Where a hand blender's foot meets its motor handle, a cover holds the foot's steel tube. Datum: the tube's end, 28 mm above the handle's flat end; up is toward the blade.

- Tube: 18 mm across, with a groove 17.4 mm across from 6.5 to 8.5 mm up and a knurled band. It must not pull out at 100 N or turn at 1 N m.
- Handle: the cover meets its 56 mm flat end flush, at -28 mm. A collar on it, 45 mm across and 20 mm high, needs room inside.
- Latch sleeve, of polypropylene: its skirt surrounds this part's 22 mm end at the datum, up to 5 mm. That joint is permanent and watertight.
- A mark on the +Y side shows the handle's key slot.
- Nothing above 30 mm.
- Steam, splashes and rinsing; no open seam at the tube.
- 200,000 a year.

Polypropylene stands steam and welds to the sleeve, which is of the same plastic. I mould the cover straight over the tube: the collar fills the groove and the knurl and shrinks tight, with no screws or glue. At 100 N the groove's flank, 16.7 mm², carries 6 MPa.

The collar is 22 mm across, so 2 mm thick round the tube, and grips it over about 16.6 mm. A 1 mm chamfer on its end gives the melt from the sleeve's weld somewhere to go.

The outside is a plain dome, 56 mm at the rim, with a 2.4 mm wall, 1.5° of taper and a 23 mm radius, so it wipes clean and leaves the mould. Six gussets tie dome to collar; they are 1.2 mm thick at the dome, half the wall, to limit sink marks, and thin to 1 mm at the free edge. A raised line, 6 mm long and 0.4 mm high, marks the key slot.

CAD program (FreeCAD, mm):

```python
"""Housing. z = 0 is the tube's end. Moulded over the tube: its collar fills the groove and the knurl, and shrinks tight."""

import FreeCAD as App
import Part
from FreeCAD import Vector
from math import atan2, cos, radians, sin, sqrt, tan

DRAFT, CORNER_R = 1, 0.8  # inside the mouldings
TUBE_D = 18
TUBE_Z = 28  # height of the tube's end above the housing's rim
KEY_D = 17.4
KEY_W = 2
KEY_Z = 6.5
HOUSING_D, HOUSING_H, HOUSING_TAPER, DOME_R, SEAM = 56, 45.5, 1.5, 23, 0.4
WALL, COLLAR_D, COLLAR_DRAFT = 2.4, 22, 0.6
GUSSETS, GUSSET_T, GUSSET_Z = 6, 1.2, 34
MARK_W, MARK_H, MARK_L = 1.2, 0.4, 6  # raised line on the far side, in line with a rib of the latch sleeve
RIB_ANGLE = 90
TRAP = 1

ORIGIN, AXIS = Vector(0, 0, 0), Vector(0, 0, 1)


def rise(run, angle=DRAFT):
    return run * tan(radians(angle))


def arc(start, end, centre):
    """The shorter arc around a centre."""
    middle = (start + end) * 0.5 - centre
    middle.normalize()
    return Part.Arc(start, centre + middle * (start - centre).Length, end).toShape()


def turned(wire):
    """The solid of a closed outline turned around the z axis."""
    return Part.Face(wire).revolve(ORIGIN, AXIS, 360)


def dome_arc(inset=0):
    """Ends of the dome's arc, on the tapered side and on the flat top, and its centre."""
    r, top = HOUSING_D / 2 - inset, HOUSING_H - TUBE_Z - inset
    corner = r - rise(TUBE_Z + top, HOUSING_TAPER)
    length = (DOME_R - inset) * tan(radians(90 - HOUSING_TAPER) / 2)
    taper = radians(HOUSING_TAPER)
    side = Vector(corner + length * sin(taper), 0, top - length * cos(taper))
    crown = Vector(corner - length, 0, top)
    return side, crown, crown - Vector(0, 0, DOME_R - inset)


def dome(inset=0):
    """The housing's outside as a solid, or with an inset a smaller one within it."""
    side, crown, centre = dome_arc(inset)
    lines = Part.makePolygon([
        crown,
        Vector(0, 0, crown.z),
        Vector(0, 0, -TUBE_Z),
        Vector(HOUSING_D / 2 - inset, 0, -TUBE_Z),
        side,
    ])
    return turned(Part.Wire([lines, arc(side, crown, centre)]))


collar, root = COLLAR_D / 2, HOUSING_H - TUBE_Z - WALL

# the gussets are thickest at the top and end inside the wall
gusset_top = HOUSING_H - TUBE_Z
gusset_foot = GUSSET_T / 2 - rise(HOUSING_H - GUSSET_Z, DRAFT / 2)
gusset_outline = Part.makePolygon([
    Vector(collar - 1, -gusset_foot, GUSSET_Z - TUBE_Z),
    Vector(collar - 1, gusset_foot, GUSSET_Z - TUBE_Z),
    Vector(collar - 1, GUSSET_T / 2, gusset_top),
    Vector(collar - 1, -GUSSET_T / 2, gusset_top),
    Vector(collar - 1, -gusset_foot, GUSSET_Z - TUBE_Z),
])
gusset = Part.Face(gusset_outline).extrude(Vector(HOUSING_D / 2, 0, 0)).common(dome(WALL / 2))

# the corner between collar and dome: its centre is CORNER_R from both
side, crown, centre = dome_arc(WALL)
room_r = DOME_R - WALL
lean = atan2(rise(root, COLLAR_DRAFT), root - TRAP)
dx, dz = collar - centre.x, TRAP - centre.z
across = dx * cos(lean) - dz * sin(lean) + CORNER_R
along = sqrt((room_r - CORNER_R) ** 2 - across**2) - dx * sin(lean) - dz * cos(lean)
collar_end = Vector(collar + along * sin(lean), 0, TRAP + along * cos(lean))
corner = collar_end + Vector(CORNER_R * cos(lean), 0, -CORNER_R * sin(lean))
scale = room_r / (room_r - CORNER_R)
dome_end = centre + (corner - centre) * scale

# the room under the dome, around and below the collar
room_lines = Part.makePolygon([
    collar_end,
    Vector(collar, 0, TRAP),
    Vector(collar - TRAP, 0, 0),
    Vector(0, 0, 0),
    Vector(0, 0, -TUBE_Z),
    Vector(HOUSING_D / 2 - WALL, 0, -TUBE_Z),
    side,
])
room = turned(Part.Wire([room_lines, arc(side, dome_end, centre), arc(dome_end, collar_end, corner)]))

# the tube with its groove
tube = turned(Part.makePolygon([
    Vector(0, 0, 0),
    Vector(TUBE_D / 2, 0, 0),
    Vector(TUBE_D / 2, 0, KEY_Z),
    Vector(KEY_D / 2, 0, KEY_Z),
    Vector(KEY_D / 2, 0, KEY_Z + KEY_W),
    Vector(TUBE_D / 2, 0, KEY_Z + KEY_W),
    Vector(TUBE_D / 2, 0, HOUSING_H),
    Vector(0, 0, HOUSING_H),
    Vector(0, 0, 0),
]))

housing = dome().cut(room)
housing = housing.multiFuse([gusset.rotated(ORIGIN, AXIS, i * 360 / GUSSETS) for i in range(GUSSETS)])
housing = housing.cut(tube).removeSplitter()
top_edge = max(housing.Edges, key=lambda edge: edge.CenterOfMass.z)
housing = housing.makeChamfer(SEAM, [top_edge])

mark_outlines = []
for z in (0, MARK_L):
    x, y = MARK_H - rise(z), MARK_W / 2 - rise(z)
    mark_outlines.append(Part.makePolygon([
        Vector(HOUSING_D / 2 - x, -y, z - TUBE_Z),
        Vector(HOUSING_D / 2 + x, -y, z - TUBE_Z),
        Vector(HOUSING_D / 2 + x, y, z - TUBE_Z),
        Vector(HOUSING_D / 2 - x, y, z - TUBE_Z),
        Vector(HOUSING_D / 2 - x, -y, z - TUBE_Z),
    ]))
mark = Part.makeLoft(mark_outlines, True, True).rotated(ORIGIN, AXIS, RIB_ANGLE)

result = housing.fuse(mark).removeSplitter()
Part.show(result)
```
